A magnetic window cleaner is clamped to the glass by its magnets. In each half a felt pad carries the front, and this part carries the rear, just ahead of a rubber drying lip. Datum: glass at Z 0, centre of the half at X 0 and Y 0, with Y toward the lip.

- It stands against the half's base at Z 4.8, in a groove from Y 13.1 to 17.5.
- A cover piece on the glass side lies over both ends from X ±52 outward, up to Y 16, with its inner face at Z 2.5. It is the only thing that holds this part in.
- The running face sets the lip's bend, so its height matters.
- Load: 31 N while sliding at 0.1 to 0.2 m/s on a wet film; 175 N at rest if two halves snap together, bar on bar.
- No scratches, and no sharp edge toward the glass or the other half's lip.
- 200,000 a year, fitted without tools or glue.

Acetal slides well on wet glass, takes up little water and so keeps its height. The bar is injection moulded and parted at its back, so no flash can reach the pane.

It is 4 mm wide, with 0.2 mm of play a side in the groove, and 103.4 mm long between the cover piece's two arms. The running face is rounded by 0.8 mm along its edges, which leaves a flat about 2.2 mm wide. At 175 N that is 175 / (2.2 × 101) = 0.8 MPa, which is light for acetal.

A tab at each end, 4 mm long, runs on under the cover piece. It fills the room from Z 2.5 to 4.8, so the bar is trapped once that piece is on and needs no fixing of its own.

The back is cored by a slot, 1.4 mm wide and 2.8 mm deep. It leaves walls of 1.3 mm and a 2 mm running strip, which limits sink and keeps the face straight.

The part in CadQuery (millimetres):

```python
"""Glide bar. It stands on the base between the arms of the cover piece (the carrier), which hold it down by a tab at each end.
It is drawn with its middle at Y 0, which lies at Y 15.3 in the half."""

import cadquery as cq

CARRIER_Z = 1
SEAT_Z = 4.8
WALL = 2
PARTITION = 1.5
DRAFT = 1
PLAY = 0.2
BAR_W, BAR_R, BAR_CORE, BAR_TAB = 4, 0.8, 1.4, 4
MAGNET_L = 40
MAGNET_PITCH = 60
POCKET_L = MAGNET_L + 2 * PLAY
BAR_L = MAGNET_PITCH + POCKET_L + 2 * PARTITION  # as long as the base's two magnet pockets beside it, with their outer walls
CARRIER_WALL = 1.5


def oblong(z, length, width, radius):
    """A sketch of a rounded rectangle at height z."""
    sketch = cq.Sketch().rect(length, width).vertices().fillet(radius)
    return cq.Workplane("XY", origin=(0, 0, z)).placeSketch(sketch)


bar = oblong(SEAT_Z, BAR_L, BAR_W, 1.5).extrude(-SEAT_Z, taper=DRAFT)
bar = bar.faces("<Z").edges().fillet(BAR_R)
tabs = oblong(SEAT_Z, BAR_L + 2 * BAR_TAB, BAR_W, 1.5).extrude(CARRIER_Z + CARRIER_WALL - SEAT_Z, taper=DRAFT)
core = oblong(SEAT_Z, BAR_L - 3, BAR_CORE, 0.5).extrude(WALL - SEAT_Z, taper=DRAFT)

result = bar.union(tabs).cut(core)
```
